Water must be kept from a 22 mm gearmotor that sticks out of a robot's joint beside its body. From the face of the motor's mounting flange, 26 mm square, the motor reaches 53 mm; three M2.5 screws pass that flange at 10.5 mm from the axis both ways, at every corner but the upper inner one. The motor's 2 mm lead, with a plug that needs a 6 mm hole, must leave behind the motor, downward and inward at 45°, and a tilting camera carrier comes within 14.7 mm of the motor's axis; five a year are needed.

Apart from the lead's hole, a closed can has just one joint to seal, so I turn it from solid 6061-T6 and anodise it. The bore is 22.2 mm, which gives the motor 0.1 mm a side. The outside is 25 mm, so the wall is 1.4 mm and 2.2 mm stays free to the camera carrier.

The can is 61 mm long with an end 1.2 mm thick. That leaves 6.8 mm behind the motor for the lead to turn. The 6 mm hole sits there, 56.4 mm from the flange, so the lead goes through with its plug already on. A slit rubber grommet for a 2 mm lead and a 6 mm hole, bedded in silicone sealant, then closes the hole round the lead.

At the mouth a square flange, 3 mm thick, matches the mounting flange and its three screws. A recess 24.5 mm across and 0.77 mm deep takes an O-ring of 1 mm cord, which is squeezed by 23 % when the flanges meet. Beside it, the flange's flats keep a land of 0.75 mm.

CAD program (CadQuery, mm):

```python
"""Trailing sleeve. The motor's axis is z, and the mounting flange's face lies at z = 27; x points outward from the robot's body, y up."""

import math
import cadquery as cq

THIN_CORD_DEPTH = 0.77
PLUG_WAY = 6
MOTOR_D = 22
SLEEVE_D, SLEEVE_END, SLEEVE_FLANGE_T = 25, 88, 3
FLANGE = 26
FLANGE_X = 23.5
FLANGE_T = 3.5
FLANGE_SCREW = 10.5
SLEEVE_LEAD = 83.4
SLEEVE_FLOOR = 1.2

FLANGE_SPOTS = [(FLANGE_SCREW, FLANGE_SCREW), (FLANGE_SCREW, -FLANGE_SCREW), (-FLANGE_SCREW, -FLANGE_SCREW)]  # outward, up
SLEEVE_BORE = MOTOR_D + 0.2
SLEEVE_X = FLANGE_X + FLANGE_T


def lead_way(hand):
    """The lead's way out of the sleeve, down and inward to the robot's body."""
    angle = math.radians(-90 - hand * 45)
    return cq.Vector(math.cos(angle), math.sin(angle), 0)


hand = 1

base = cq.Workplane("XY", origin=(0, 0, SLEEVE_X))

flange = (
    base.rect(FLANGE, FLANGE).extrude(SLEEVE_FLANGE_T)
    .edges("|Z").fillet(2.5)
)
tube = (
    base.circle(SLEEVE_D / 2).extrude(SLEEVE_END - SLEEVE_X)
    .faces(">Z").edges().chamfer(0.4)
)
bore = base.circle(SLEEVE_BORE / 2).extrude(SLEEVE_END - SLEEVE_FLOOR - SLEEVE_X)
mouth = base.circle(12.25).extrude(THIN_CORD_DEPTH)
screws = base.pushPoints([(hand * u, v) for u, v in FLANGE_SPOTS]).circle(2.7 / 2).extrude(SLEEVE_FLANGE_T)

# way for the motor's lead and its plug
lead = (
    cq.Workplane(cq.Plane(
        origin=lead_way(hand) * (SLEEVE_D / 2) + cq.Vector(0, 0, SLEEVE_LEAD),
        xDir=(0, 0, 1),
        normal=lead_way(hand) * -1,
    ))
    .circle(PLUG_WAY / 2).extrude(2.5)
)

result = flange.union(tube).cut(bore).cut(mouth).cut(screws).cut(lead)
```
